- Job: the foot plate of a motorised camera head. It joins the head's square post to a tripod or jib.
- Below: a flat mounting plate with four 1/4 inch bolts on a 76.2 mm circle about the pan axis. Nothing may stand out of this face.
- Above: a 38.1 mm square tube, wall 1.6 mm, stands centred on the plate. A block inside it has four 6-32 threads on a 38.1 mm circle, on the tube's diagonals, and stops 0.3 mm above the tube's end.
- Screws into that block pull with 700 N each and press the tube down. Their flat heads are 82 degrees and up to 2.11 mm high.
- Beside the post, 45.5 mm from the axis, a motor cap's tip hangs below the tube's end. Stay within 44.5 mm of the axis there.
- Load: 40 N either way and a 2.7 N m tipping moment.
- Dry use; 300 a year.

The plate has to spread a small tipping moment to four bolts and stay flush underneath. I mill it from 6061-T6 plate and anodise it black.

The diameter is 88.9 mm. The 6.6 mm bolt holes reach 41.4 mm from the axis, so 3 mm of metal remains outside them, and the edge just clears the motor cap's tip. The bolt holes lie on the post's diagonals, 7.9 mm beyond its corners, which leaves room for the bolt heads.

The countersinks set the thickness. Opened to 7.2 mm at 82 degrees, they take the tallest standard head just below the face. At 3 mm thick, about 1 mm of straight 3.7 mm hole remains above the cone. A thinner plate would bring the cone close to a sharp edge under 700 N.

A 12.7 mm centre hole and rings of 3.7 mm holes complete the plate.

The part in CadQuery (millimetres):

```python
"""Flange."""

import cadquery as cq

CLEAR_D = 3.7
SINK_D = 7.2
SINK_ANGLE = 82
HUB_PCD, SMALL_PCD, SMALL_BORE = 38.1, 19.6, 12.7
FLANGE_D, FLANGE_T, MOUNT_PCD, MOUNT_D, MIDDLE_PCD = 88.9, 3, 76.2, 6.6, 29

flange = (
    cq.Workplane("XY")
    .circle(FLANGE_D / 2)
    .circle(SMALL_BORE / 2)
    .extrude(FLANGE_T)
    .faces(">Z")
    .workplane(origin=(0, 0, 0))
    .polarArray(MOUNT_PCD / 2, 45, 360, 4)  # for 1/4 inch bolts
    .hole(MOUNT_D)
)
for pcd, count in ((MOUNT_PCD, 4), (HUB_PCD, 4), (MIDDLE_PCD, 4), (SMALL_PCD, 8)):
    flange = (
        flange.faces(">Z")
        .workplane(origin=(0, 0, 0))
        .polarArray(pcd / 2, 0, 360, count)
        .hole(CLEAR_D)
    )

result = (
    flange.faces("<Z")
    .workplane(origin=(0, 0, 0))
    .polarArray(HUB_PCD / 2, 45, 360, 4)
    .cskHole(CLEAR_D, SINK_D, SINK_ANGLE)
)
```
